A small engraver's spindle motor, 350 g and 60 W at 10,000 rpm, needs a holder that slides up and down and lets the motor be taken out; we build 3,000 a year. From the vertical drive screw's axis, two 8 mm rods lie 18.5 mm to either side, each with two ball bushings 15 mm in diameter and 17 mm long, and the motor's axis is 42.5 mm forward, with a steel sleeve 45 mm in diameter and 35 mm long to grip. The screw has two brass nuts with 13 mm flats, one fixed and one sprung, which must not turn. The cutter pushes up with 50 N and sideways with 15 N, 93 mm below the sleeve's middle. The opening is 78 mm tall, for at least 38 mm of stroke, and a wall stands 19.5 mm behind the screw. The motor's leads are tied to a small cable mount, which one 2.9 x 9.5 mm tapping screw holds on top of the holder.

Every millimetre of height costs stroke, so the bushings set it: two of 17 mm and a 1 mm shoulder make 35 mm, which leaves 43 mm. The moments alone load a bushing with about (50 x 42.5 + 15 x 93) / (2 x 17) = 104 N.

The overhung motor wants stiffness, hence glass-filled nylon, moulded along the bores. Two 2 mm ribs run from the back to the motor's ring. They brace the ring, and at 13.4 mm apart they also keep both nuts from turning.

The ring is split by a 2 mm slit, and one M4 screw through 5.5 mm ears closes it. The motor's running torque is at most 60 / 1,047 = 0.057 N m, so friction holds it. Flutes round the bore thin the ring's octagonal corners.

All three bores are finished in one set-up, which keeps them parallel: 45 mm for the motor, 14.9 mm for the pressed bushings.

CAD program (FreeCAD, mm):

```python
"""Spindle holder."""

from math import acos, cos, degrees, radians, sin, sqrt, tan
import FreeCAD as App
import Part
from FreeCAD import Vector

M4_CLEAR = 4.5
WALL = 3
BORE_STOCK = 0.2
PRESS = 0.1
LEAD_IN, SHOULDER, SHOULDER_REACH = 0.6, 1, 1.5  # at the two ends of a bushing's seat
DEEP_DRAFT = 0.6
SLIDE_ROD = 8
SLIDE_BUSHING = (SLIDE_ROD, 15, 17)
NUT_FLANGE = 22
NUT_FLATS = 13
NUT_BODY = 10.2
NUT_HOLES = 16
NUT_KEY = NUT_FLATS + 0.4  # between the walls that keep a sprung nut from turning
NUT_WEB = 7
NUT_PAD = 3
PILOT = 2.3
HOLDER_WEB_Z = -7
WEB_FACES = (NUT_WEB / 2, NUT_PAD - NUT_WEB / 2)
SLIDE_SPAN = 37
HOLDER_HEIGHT = 35
HOLDER_WIDTH = 56
HOLDER_BACK = 12
SPINDLE_OUT = 42.5
HOLDER_SLIT = 2
HOLDER_RIB = 2
EAR = 5.5
EAR_OUT = 11
SLEEVE = 45
EAR_Y = (HOLDER_WIDTH + EAR_OUT) / 2
FLUTE_R = 5  # round the motor, they thin the holder's corners
FLUTES = [
    (SPINDLE_OUT + (SLEEVE / 2 - 1.5) * cos(radians(a)), (SLEEVE / 2 - 1.5) * sin(radians(a)))
    for a in (-112.5, -67.5, -22.5, 22.5, 67.5, 112.5)
]
HOLDER_MOUNT = (SPINDLE_OUT + (HOLDER_SLIT + EAR) / 2, EAR_Y)
SLIDES = [(0, -SLIDE_SPAN / 2), (0, SLIDE_SPAN / 2)]

CORNER = 0.8  # radius of the pockets' corners at their mouth
ORIGIN = Vector(0, 0, 0)
Y = Vector(0, 1, 0)
Z = Vector(0, 0, 1)


def capped(sides):
    """The solid inside a ring of side faces, closed flat at both ends."""
    levels = [v.Z for v in sides[0].Vertexes]
    caps = []
    for z in (min(levels), max(levels)):
        rim = [
            e for side in sides for e in side.Edges if all(abs(v.Z - z) < 1e-6 for v in e.Vertexes)
        ]
        caps.append(Part.Face(Part.Wire(Part.sortEdges(rim)[0])))
    return Part.makeSolid(Part.Shell(sides + caps))


def drafted(outline, z, height):
    """A prism on a convex, counterclockwise outline, narrowing on the way up."""
    inset = height * tan(radians(DEEP_DRAFT))
    low = [Vector(x, y, z) for x, y in outline]
    high = []
    for i, p in enumerate(low):
        u = (p - low[i - 1]).normalize()
        v = (low[(i + 1) % len(low)] - p).normalize()
        high.append(p + (v - u) * (inset / u.cross(v).z) + Vector(0, 0, height))
    return capped([
        Part.Face(Part.makePolygon([low[i - 1], low[i], high[i], high[i - 1], low[i - 1]]))
        for i in range(len(low))
    ])


def rectangle(x, y, length, width):
    """The corners of a rectangle centred on x, y."""
    return [
        (x - length / 2, y - width / 2),
        (x + length / 2, y - width / 2),
        (x + length / 2, y + width / 2),
        (x - length / 2, y + width / 2),
    ]


def body():
    """Drafted both ways from a parting line at z = 0."""
    w = HOLDER_WIDTH / 2
    flat = w * tan(radians(22.5))
    half = drafted(
        [
            (-HOLDER_BACK, WALL - w),
            (WALL - HOLDER_BACK, -w),
            (SPINDLE_OUT + flat, -w),
            (SPINDLE_OUT + w, -flat),
            (SPINDLE_OUT + w, flat),
            (SPINDLE_OUT + flat, w),
            (WALL - HOLDER_BACK, w),
            (-HOLDER_BACK, w - WALL),
        ],
        0,
        HOLDER_HEIGHT / 2,
    )
    ears = drafted(  # clamp ears
        rectangle(SPINDLE_OUT, (w + EAR_OUT) / 2, HOLDER_SLIT + 2 * EAR, w + EAR_OUT),
        0,
        HOLDER_HEIGHT / 2,
    )
    half = half.fuse(ears)
    return half.fuse(half.mirror(ORIGIN, Z)).removeSplitter()


def pocket(corners, depth):
    """One pocket with rounded corners.

    It takes the centres of the corners, counterclockwise, each with the axis round which the next wall bends, or None if that wall is straight.
    """
    narrow = CORNER - depth * tan(radians(DEEP_DRAFT))

    def slant(p, normal):
        return Part.LineSegment(
            p + normal * CORNER, p + normal * narrow + Vector(0, 0, depth)
        ).toShape()

    walls = []
    for i, (p, axis) in enumerate(corners):
        q = corners[(i + 1) % len(corners)][0]
        if axis is None:
            start = end = (q - p).cross(Z).normalize()
        else:
            start, end = (axis - p).normalize(), (axis - q).normalize()
        walls.append((p, q, axis, start, end))

    sides = []
    for i, (p, q, axis, start, end) in enumerate(walls):
        before = walls[i - 1][4]
        sides.append(slant(p, before).revolve(p, Z, degrees(before.getAngle(start))))
        if axis is None:
            sides.append(slant(p, start).extrude(q - p))
        else:
            sides.append(slant(p, start).revolve(axis, -Z, degrees(start.getAngle(end))))
    return capped(sides)


def pockets(depth):
    """The pockets from below, narrowing on the way up.

    Two ribs run from the back to the motor's ring: they stiffen the holder, and key the flats of the lead nuts along their whole length.
    """
    bottom = -HOLDER_HEIGHT / 2
    motor = Vector(SPINDLE_OUT, 0, bottom)
    flute = Vector(*FLUTES[-1], bottom)
    slide = Vector(*SLIDES[1], bottom)
    # from these axes to the centres of the corners
    motor_r = SLEEVE / 2 + WALL + CORNER
    flute_r = FLUTE_R + 2.5 + CORNER
    slide_r = SLIDE_BUSHING[1] / 2 + 2.5 + CORNER

    def beside(axis, radius, y, side):
        return Vector(axis.x + side * sqrt(radius**2 - (y - axis.y) ** 2), y, bottom)

    key = NUT_KEY / 2 - CORNER
    rib = NUT_KEY / 2 + HOLDER_RIB + CORNER
    back = (SLIDE_SPAN - 6) / 2 - CORNER
    wall = HOLDER_WIDTH / 2 - WALL - CORNER

    # the corner between the motor's ring and the flute's
    spread = SLEEVE / 2 - 1.5
    a = radians(112.5) + acos((motor_r**2 + spread**2 - flute_r**2) / (2 * motor_r * spread))
    notch = motor + Vector(cos(a), sin(a), 0) * motor_r

    middle = pocket(
        [
            (Vector(CORNER - SPINDLE_OUT / 2, -key, bottom), None),
            (beside(motor, motor_r, -key, -1), motor),
            (beside(motor, motor_r, key, -1), None),
            (Vector(CORNER - SPINDLE_OUT / 2, key, bottom), None),
        ],
        depth,
    )
    behind = pocket(
        [
            (Vector(CORNER - 3 * HOLDER_BACK / 2, rib, bottom), None),
            (beside(slide, slide_r, rib, -1), slide),
            (beside(slide, slide_r, back, -1), None),
            (Vector(CORNER - 3 * HOLDER_BACK / 2, back, bottom), None),
        ],
        depth,
    )
    between = pocket(
        [
            (beside(slide, slide_r, rib, 1), None),
            (beside(motor, motor_r, rib, -1), motor),
            (notch, flute),
            (beside(flute, flute_r, wall, -1), None),
            (beside(slide, slide_r, wall, 1), slide),
        ],
        depth,
    )
    return Part.makeCompound(
        [middle, behind, between, behind.mirror(ORIGIN, Y), between.mirror(ORIGIN, Y)]
    )


def bore_core():
    """The flutes and the clamp's slit, from the lower face to z = 0."""
    height = HOLDER_HEIGHT / 2
    flutes = [
        Part.makeCone(
            FLUTE_R, FLUTE_R - height * tan(radians(DEEP_DRAFT)), height, Vector(x, y, -height)
        )
        for x, y in FLUTES
    ]
    slit = drafted(
        rectangle(SPINDLE_OUT, HOLDER_WIDTH / 2, HOLDER_SLIT, HOLDER_WIDTH), -height, height
    )
    return Part.makeCompound(flutes + [slit])


def nut_pad():
    """The rib under a web, on which a lead nut's flange is screwed."""
    return Part.makeBox(
        NUT_FLANGE, 5.8, NUT_PAD + 1, Vector(-NUT_FLANGE / 2, -2.9, HOLDER_WEB_Z - NUT_WEB / 2)
    )


def nut_holes():
    base = HOLDER_WEB_Z - NUT_WEB / 2
    radius = NUT_BODY / 2 + 0.15
    waist = radius - NUT_WEB / 2 * tan(radians(DEEP_DRAFT))
    bore = Part.makeCone(radius, waist, NUT_WEB / 2, Vector(0, 0, base))
    bore = bore.fuse(bore.mirror(Vector(0, 0, HOLDER_WEB_Z), Z))
    pilots = [
        Part.makeCylinder(PILOT / 2, NUT_WEB, Vector(x, 0, base))
        for x in (-NUT_HOLES / 2, NUT_HOLES / 2)
    ]
    return bore.multiFuse(pilots)


def clamp_hole():
    length = HOLDER_SLIT + 2 * EAR + 1
    return Part.makeCylinder(
        M4_CLEAR / 2, length, Vector(SPINDLE_OUT - length / 2, EAR_Y, 0), Vector(1, 0, 0)
    )


# The slide screw runs along z, the spindle stands on the +x side.
top = HOLDER_HEIGHT / 2
seat = SLIDE_BUSHING[1] - PRESS

# the bushing seats, with a lead-in at the top and a shoulder at the bottom
holder = body()
lead_in = LEAD_IN - BORE_STOCK + PRESS / 2
for x, y in SLIDES:
    holder = holder.cut(
        Part.makeCylinder(
            SLIDE_BUSHING[1] / 2 - SHOULDER_REACH, HOLDER_HEIGHT + 2, Vector(x, y, -top - 1)
        )
    )
    holder = holder.cut(
        Part.makeCylinder(seat / 2, HOLDER_HEIGHT - SHOULDER, Vector(x, y, SHOULDER - top))
    )
    holder = holder.cut(
        Part.makeCone(seat / 2, seat / 2 + lead_in, lead_in, Vector(x, y, top - lead_in))
    )

bore = bore_core()
upper = pockets(HOLDER_HEIGHT / 2 - HOLDER_WEB_Z - WEB_FACES[0]).mirror(ORIGIN, Z)
lower = pockets(HOLDER_HEIGHT / 2 + HOLDER_WEB_Z + WEB_FACES[1])
holder = (
    holder.cut(bore)
    .cut(bore.mirror(ORIGIN, Z))
    .cut(upper)
    .cut(lower)
    .cut(clamp_hole())
    .fuse(nut_pad())
    .removeSplitter()
    .cut(nut_holes())
)

result = (
    holder.cut(Part.makeCylinder(PILOT / 2, 9, Vector(*HOLDER_MOUNT, top - 9)))
    .cut(Part.makeCylinder(SLEEVE / 2, HOLDER_HEIGHT + 2, Vector(SPINDLE_OUT, 0, -top - 1)))
    .removeSplitter()
)
Part.show(result)
```
